At the rod end of a 200 bar hydraulic cylinder, this piece guides and seals the 40 mm rod, closes the barrel and stops the piston at full stroke. The barrel is 85 mm outside with a 70 mm bore, and has an M76 × 2 thread for 30 mm from its mouth. An oil port through its wall, 12 mm across, ends 83 mm from the mouth, and the piston must stop there. The piston's nose, 58 mm across and 12 long, meets the gland and keeps the port open. At the stop it presses with 77 kN. The rod is chromed and often comes in dirty or frosted. The seals must be replaceable in a dealer's workshop; 300 a year.

The rod's bore, the seal grooves, the spigot and the thread must all run true to each other, so they are turned in one chucking, from C45. The inner face lies 83 mm in, which stops the piston without covering the port.

From inside to outside the bore has two 10 mm grooves for guide rings, one for the rod seal and one for the wiper. The guides stand in oil, behind the seal. The bore itself is 40.3 mm, so only the rings and seals touch the rod. For the last 4.5 mm, outside the wiper, it opens to 44 mm. At 40.3 mm the dirt and ice that the wiper scrapes off would pack into a gap of 0.15 mm against the rod; 44 mm lets them out and still leaves a 2 mm shoulder to hold the wiper. An O-ring on the spigot seals in the plain bore, inward of the thread.

The thread is 25 mm long. At the stop it shears at about 77,000 / (π × 75 × 25 / 2) = 26 MPa. A 5 mm relief behind it lets the flange seat fully on the barrel.

The flange is 85 mm across, like the barrel, and 12 thick. Two 6 mm holes take a pin spanner, so the gland unscrews for new seals.

CAD program (CadQuery, mm):

```python
"""Gland. z = 0 is its inner face, where the piston stops; z runs outward, and the barrel's mouth is at z = 83."""

import math
import cadquery as cq

BORE = 70
BARREL_D = 85
ROD_D = 40
GLAND_FLANGE = 12
GLAND_L = 83
GLAND_THREAD = (76, 2, 30)
GLAND_RELIEF = 5


def tan(angle):
    return math.tan(math.radians(angle))


def drilled(d, depth):
    """What a hole drilled down from z = 0 takes away, with the drill's point."""
    r = d / 2
    return (
        cq.Workplane("XZ")
        .polyline([(0, 0), (r, 0), (r, -depth), (0, -depth - r / tan(59))])
        .close()
        .revolve(360, (0, 0, 0), (0, 1, 0))
    )


GUIDE_RING = (10, 1.5)
GLAND_GROOVES = [(20, *GUIDE_RING), (40, *GUIDE_RING), (68, 8, 5), (GLAND_L + 5, 5, 4)]   # two guide rings, rod seal, wiper
GLAND_MOUTH = 44                              # the bore outside the wiper, wide enough to let dirt and ice out
GLAND_RING = (16, 4, 65.2)
GLAND_HOLES = [(0, y, GLAND_L + GLAND_FLANGE) for y in (-33, 33)]  # for a pin spanner

(thread, _, long), r, bore, top = GLAND_THREAD, BORE / 2 - 0.04, ROD_D / 2 + 0.15, GLAND_L + GLAND_FLANGE
gland = (
    cq.Workplane("XZ")
    .polyline([
        (bore, 0), (r - 1, 0), (r, 1), (r, GLAND_L - long),
        (thread / 2 - 1.5, GLAND_L - long), (thread / 2, GLAND_L - long + 1.5),
        (thread / 2, GLAND_L - GLAND_RELIEF), (thread / 2 - 1.5, GLAND_L - GLAND_RELIEF),
        (thread / 2 - 1.5, GLAND_L), (BARREL_D / 2, GLAND_L),
        (BARREL_D / 2, top - 2), (BARREL_D / 2 - 2, top), (bore, top),
    ])
    .close()
    .revolve(360, (0, 0, 0), (0, 1, 0))
)

for z, wide, depth in GLAND_GROOVES:
    gland = gland.cut(
        cq.Workplane("XY", origin=(0, 0, z - wide / 2)).circle(ROD_D / 2 + depth).extrude(wide)
    )

# from within the wiper's groove out through the flange
gland = gland.cut(
    cq.Workplane("XY", origin=(0, 0, GLAND_GROOVES[3][0])).circle(GLAND_MOUTH / 2).extrude(GLAND_FLANGE)
)

gland = gland.cut(
    cq.Workplane("XY", origin=(0, 0, GLAND_RING[0] - GLAND_RING[1] / 2))
    .circle((BORE + 2) / 2)
    .circle(GLAND_RING[2] / 2)
    .extrude(GLAND_RING[1])
)

for at in GLAND_HOLES:
    gland = gland.cut(drilled(6, 7).translate(at))

result = gland
```
